When the wearer presses a button, this slide lets a prosthetic hand's wrist plug go; at all other times it must hold the plug against a 225 N pull while the plug turns. The steel plug is 14.96 mm across with a groove 12.4 mm in diameter and 3.35 mm wide, and the slide moves across the plug's axis in a slot 22.1 mm wide and 3.15 mm high, inside a 42 mm bore. The button's M2 stem, 4 mm long with thread on its last 3 mm, enters at one end; at the other a coil spring, 2.8 mm across and 10 mm long as fitted, pushes off the bore's wall. 300 a year, lightly greased.

The plug turns against this piece under load, so it is phosphor bronze on steel. It is a flat shape, laser-cut from 3 mm sheet, and only the M2 hole needs a second step.

At 21.8 mm wide it has 0.15 mm a side in its slot. The 15.6 mm hole sits 1.5 mm off centre toward the button. At rest its far edge reaches 1.2 mm under the plug's shoulder. The crescent that bears is about 16 mm², so 225 N gives 14 MPa. Pressed in by 1.5 mm, the hole is concentric and clears the plug by 0.3 mm all round.

Both ends are arcs of the bore's 21 mm radius, and the length of 40.5 mm leaves exactly that 1.5 mm of travel, so the bore itself is the stop both ways. A notch 3.2 mm wide and 8.5 mm deep guides the spring.

The part in CadQuery (millimetres):

```python
"""Retainer. Lies in the plug's groove; pressed in by its button, it frees the hand"""

import cadquery as cq

JOURNAL_D = 15
COUPLING_D = 42
RETAINER_HALF, RETAINER_THICKNESS, RETAINER_TRAVEL, RETAINER_NOTCH = 10.9, 3, 1.5, -11
RETAINER_SPRING_D = 2.8
BUTTON_THREAD = 4


def round_y(d, at, y):
    return (
        cq.Workplane("XZ", origin=(at[0], y[1], at[1]))
        .circle(d / 2)
        .extrude(y[1] - y[0])
    )


shifted = (
    cq.Workplane("XY", origin=(0, RETAINER_TRAVEL, 0))
    .circle(COUPLING_D / 2)
    .circle(JOURNAL_D / 2 + 0.3)
    .extrude(RETAINER_THICKNESS)
)
band = cq.Workplane("XY").rect(2 * RETAINER_HALF, COUPLING_D + 2).extrude(RETAINER_THICKNESS)
notch = (
    cq.Workplane("XY", origin=(0, RETAINER_NOTCH - 15 / 2, 0))
    .rect(RETAINER_SPRING_D + 0.4, 15)
    .extrude(RETAINER_THICKNESS)
)

slide = (
    cq.Workplane("XY")
    .circle(COUPLING_D / 2)
    .extrude(RETAINER_THICKNESS)
    .intersect(shifted)
    .intersect(band)
    .cut(notch)
    .cut(round_y(2, (0, RETAINER_THICKNESS / 2), (COUPLING_D / 2 - BUTTON_THREAD - 0.8, COUPLING_D)))  # M2
    .cut(round_y(1.6, (0, RETAINER_THICKNESS / 2), (COUPLING_D / 2 - BUTTON_THREAD - 1.6, COUPLING_D)))
)

result = slide
```
